Design the small roof that closes the top of a quadcopter's camera cage against knocks and grass. It spans two side plates, 1.5 mm thick with inner faces 25 mm apart, and each has a slot for it 1.7 mm wide with 8 mm between its end centres. Two 5 mm cross posts run straight across between the plates, one ahead and one behind, with axes 26.8 mm apart and the slots midway between them. The side plates are drawn together by screws in those posts, and 2,000 roofs are needed a year at little cost.

The posts already pull the sides together, so the roof needs no screws: it can be trapped between them by a tab at each end. I rout it from 1.5 mm phenolic laminate, which goes into the 1.7 mm slots with 0.2 mm of play.

The free length between the posts is 26.8 - 5 = 21.8 mm, and a 20 mm roof leaves 0.9 mm at each. Its body is 25 mm wide, so its shoulders meet the inner faces. The tabs are 8 mm wide and 1.5 mm long, ending flush with the outer faces, where nothing can catch. Their tips have 0.3 mm chamfers to start them in the slots.

Four 2 mm relief holes clear the inside corners that the router would leave round, so the shoulders can seat. There is a 4 mm hole in the middle.

The part in FreeCAD (millimetres):

```python
"""Cage roof."""

import math

import FreeCAD as App
import Part
from FreeCAD import Vector

LEAD_IN = 0.3
CAGE_T = 1.5
CAGE_GAP = 25
DOG_BONE = 2
ROOF_L, ROOF_TAB, ROOF_HOLE = 20, 8, 4
CORNER_R = 1

x, y = ROOF_L / 2, CAGE_GAP / 2
tab_x, tab_y = ROOF_TAB / 2, CAGE_GAP / 2 + CAGE_T


def corner(sx, sy):
    """Edges of one quarter of the outline, from the roof's side to the tab's tip."""

    def p(px, py):
        return Vector(sx * px, sy * py, 0)

    mid = CORNER_R * (1 - math.sqrt(0.5))
    return [
        Part.Arc(p(x, y - CORNER_R), p(x - mid, y - mid), p(x - CORNER_R, y)).toShape(),
        Part.LineSegment(p(x - CORNER_R, y), p(tab_x + DOG_BONE, y)).toShape(),
        Part.Arc(
            p(tab_x + DOG_BONE, y),
            p(tab_x + DOG_BONE / 2, y - DOG_BONE / 2),
            p(tab_x, y),
        ).toShape(),
        Part.LineSegment(p(tab_x, y), p(tab_x, tab_y - LEAD_IN)).toShape(),
        Part.LineSegment(p(tab_x, tab_y - LEAD_IN), p(tab_x - LEAD_IN, tab_y)).toShape(),
    ]


def tip(s):
    """Straight end of a tab."""
    return Part.LineSegment(
        Vector(s * (tab_x - LEAD_IN), s * tab_y, 0),
        Vector(-s * (tab_x - LEAD_IN), s * tab_y, 0),
    ).toShape()


def side(s):
    """Straight side of the roof."""
    return Part.LineSegment(
        Vector(s * x, -s * (y - CORNER_R), 0),
        Vector(s * x, s * (y - CORNER_R), 0),
    ).toShape()


# counterclockwise from the +x side
edges = corner(1, 1) + [tip(1)] + corner(-1, 1)[::-1] + [side(-1)]
edges += corner(-1, -1) + [tip(-1)] + corner(1, -1)[::-1] + [side(1)]

outline = Part.Wire(edges)
roof = Part.Face(outline).extrude(Vector(0, 0, CAGE_T))
roof = roof.cut(Part.makeCylinder(ROOF_HOLE / 2, CAGE_T + 2, Vector(0, 0, -1)))

result = roof
Part.show(result)
```
